Four of these join a caged drone's body, motors and side rails; we need 800 a year, and one shape should serve every corner. Datum: r outward along the arm, z up from the lower body plate, in mm.

- Body plates, each 2 thick, face each other at z 0 and 40, from r 34 to 60. An M2 screw with a 4 mm square nut pulls on each at r 52.5.
- The motor hangs from a fork that can be slit to suit. M2.5 screws, 6° off level because the motor is canted across the arm, at (80.4, 9.7) and (79.2, 18.1); lower edge at z 5.2 there, rising outward at 8°. Thrust 10 N, strong draught.
- A rail 1.5 thick, top at z 19.75, runs under the tip from r 166 to 182. Its edge pushes inward with 600 N in a knock. M2 tie screw at (175.5, 22.75).
- At the two front corners, a rail tab passes through at z 19, r 88.5 to 95.5.
- Controller cover screws, 2.2: (45, 3.6), (45, 36.4).

Standing a flat plate on edge suits all these neighbours: it fills the 40 mm between the body plates, and shows the draught only its thickness. It is 4 mm phenolic laminate, routed, and is 21 mm deep just outside the body. There the thrust makes 10 × 19 / 294 = 0.6 MPa, and its sideways share, from the motor's cant, adds 10 × sin 6° × 19 / 56 = 0.4 MPa, 1.0 MPa in all; laid flat, the same section would be 28 times less stiff.

The knock matters more. The rail's edge bears on a notch at r 166, over 4 × 1.5 = 6 mm², so 600 N gives 100 MPa. An undercut corner keeps the cutter's radius out of that face.

Tabs enter both body plates, and a T-slot beside each holds the square nut. The slot for the rail's tab is 1.2 mm longer than the tab, because its corners are round. The tip rises to z 27.5, which leaves 3.6 mm above the tie screw's hole. With every feature cut straight through, the arm can be turned over for the other side.

CAD program (OpenSCAD, mm):

```openscad
// Arm. Stands on edge. X runs out along the arm, Y is the height; the brief's z 0, the lower body plate's upper face, is at Y 57.5.

$fn = 96;
eps = 0.01;

// close clearance holes
CLEAR_2 = 2.2;
CLEAR_3 = 3.2;
TAPPER_CLEAR = 2.4;
RELIEF = 1.6;  // twice the radius that the cutter leaves in the corners of undercuts and slot
UNDERCUT = [1.7, 0.9];  // width and depth of the T-bone corners that leave the notch's face and the tabs' ends whole
LEAD_IN = 0.6;  // chamfer where one piece enters another
PLATE_T = 2;
FLOOR_Z = 57.5;
BAY_H = 40;
DECK_Z = FLOOR_Z + BAY_H;
RAIL_Z = 76.5;
RAIL_T = 1.5;
RAIL_TOP = RAIL_Z + RAIL_T / 2;
ARM_T = 4;
ARM_ROOT = 34;
ARM_HEEL = 62;
ARM_NOTCH = 166;
ARM_TIP = 182;
ARM_LOW = 60;
ARM_TOP = 81;
ARM_HUMP = 85;
ARM_TAB = [ARM_ROOT, 48];
BRACE_TAB = [88.5, 95.5];
TAB_PLAY = 0.1;
BRACE_PLAY = 0.6;  // the round corners of the arm's slot clear the brace's tab
ROOT_R = 52.5;
ROOT_DEPTH = 6.8;
ROOT_LEDGE = 3;
ROOT_SLOT = [5.3, 1.7];
TIP_BLOCK = [11, 5, 6];
TIP_R = 173;
TIP_HOLES = 2.5;
MOTOR_R = 81;
MOTOR_LEAN = 8;
CHEEK_HOLES = [5, 13.5];
FORK_FLOOR = 0.4;
GUARD_R = 48.5;
// the controller cover's screws: up and down from mid-height, and inward from the cover's middle
GUARD_SCREW = 16.4;
GUARD_SHIFT = -3.5;

BAY_MID = FLOOR_Z + BAY_H / 2;
TIP_Z = RAIL_TOP + TIP_BLOCK[2] / 2;

function reversed(list) = [for (i = [len(list) - 1 : -1 : 0]) list[i]];

function unit(v) = v / norm(v);

// Points of the arc of radius r that rounds corner p between its neighbours a and b.
function arc(a, p, b, r) =
    let (
        u = unit(a - p),
        v = unit(b - p),
        half = acos(u * v) / 2,
        centre = p + unit(u + v) * r / sin(half),
        start = p + u * r / tan(half) - centre,
        from = atan2(start[1], start[0]),
        sweep = sign(cross(-u, v)) * (180 - 2 * half),
        steps = ceil($fn * abs(sweep) / 360)
    )
    [for (k = [0 : steps]) centre + r * [cos(from + sweep * k / steps), sin(from + sweep * k / steps)]];

// An outline through corners [u, v] or [u, v, radius].
module shape(corners) {
    n = len(corners);
    xy = [for (c = corners) [c[0], c[1]]];
    polygon([
        for (i = [0 : n - 1])
            let (r = len(corners[i]) > 2 ? corners[i][2] : 0)
            each r > 0 ? arc(xy[(i + n - 1) % n], xy[i], xy[(i + 1) % n], r) : [xy[i]]
    ]);
}

// A rectangle between two values of u and two of v.
module oblong(us, vs, r) {
    shape([[us[0], vs[0], r], [us[1], vs[0], r], [us[1], vs[1], r], [us[0], vs[1], r]]);
}

module discs(places, d) {
    for (p = places) translate(p) circle(d = d);
}

// The corners of one side, and those of the other.
function both(half) = concat(half, [for (c = reversed(half)) [-c[0], c[1], c[2]]]);

function span(size, middle = 0) = [middle - size / 2, middle + size / 2];

function arm_edge(r) = ARM_LOW + (r - ARM_HEEL) * tan(MOTOR_LEAN);

// Corners of a tab that stands out of an edge, upward (1) or downward (-1).
function tab(us, edge, out) =
    let (a = us[0], b = us[1], tip = edge + out * PLATE_T)
    [[a, tip - out * LEAD_IN], [a + LEAD_IN, tip], [b - LEAD_IN, tip], [b, tip - out * LEAD_IN]];

// Corners of a T-bone: a flank runs on into the edge that it meets, and comes back to that edge beside itself.
function undercut(u, edge, into) =
    let (beside = u + UNDERCUT[0], floor_v = edge + into * UNDERCUT[1])
    [[u, floor_v, RELIEF / 2], [beside, floor_v, RELIEF / 2], [beside, edge]];

// Corners of a tab whose outer end carries load; the first end is flush with the piece's own.
function bearing_tab(us, edge, out) = concat(tab(us, edge, out), undercut(us[1], edge, -out));

// Corners of the T-slot for a root screw and its nut.
function root_slot(edge, inward) =
    let (
        neck = CLEAR_2 / 2,
        wing = ROOT_SLOT[0] / 2,
        floor_v = ROOT_LEDGE + ROOT_SLOT[1],
        half = [
            [-neck, 0, 0], [-neck, ROOT_LEDGE, 0],
            [-wing, ROOT_LEDGE, 0.8], [-wing, floor_v, 0.8],
            [-neck, floor_v, 0], [-neck, ROOT_DEPTH, 0.8]
        ]
    )
    [for (c = both(half)) [ROOT_R + c[0], edge + inward * c[1], c[2]]];

CHEEK_SCREWS = [
    for (h = CHEEK_HOLES)
        [MOTOR_R - (h - FORK_FLOOR) * sin(MOTOR_LEAN), arm_edge(MOTOR_R) + (h - FORK_FLOOR) * cos(MOTOR_LEAN)]
];

ARM_OUTLINE = concat(
    bearing_tab(ARM_TAB, FLOOR_Z, -1),
    root_slot(FLOOR_Z, 1),
    [[ARM_HEEL - 1.5, FLOOR_Z], [ARM_HEEL, ARM_LOW, 1], [ARM_NOTCH, arm_edge(ARM_NOTCH)]],
    undercut(ARM_NOTCH, RAIL_TOP, 1),
    [
        [ARM_TIP, RAIL_TOP], [ARM_TIP, ARM_HUMP, 4], [162, ARM_HUMP, 8],
        [151, ARM_TOP, 8], [ARM_HEEL + 1, ARM_TOP, 12], [ARM_HEEL - 2, DECK_Z]
    ],
    reversed(root_slot(DECK_Z, -1)),
    reversed(bearing_tab(ARM_TAB, DECK_Z, 1))
);

module arm_holes() {
    discs(CHEEK_SCREWS, CLEAR_3);
    discs([[TIP_R + TIP_HOLES, TIP_Z]], CLEAR_2);
    discs([for (k = [1, -1]) [GUARD_R + GUARD_SHIFT, BAY_MID + k * GUARD_SCREW]], TAPPER_CLEAR);
}

module brace_slot() {
    oblong([BRACE_TAB[0] - BRACE_PLAY, BRACE_TAB[1] + BRACE_PLAY],
           span(RAIL_T + 2 * TAB_PLAY, RAIL_Z), RELIEF / 2);
}

difference() {
    linear_extrude(ARM_T) shape(ARM_OUTLINE);
    translate([0, 0, -eps]) linear_extrude(ARM_T + 2 * eps) {
        brace_slot();
        arm_holes();
    }
}
```
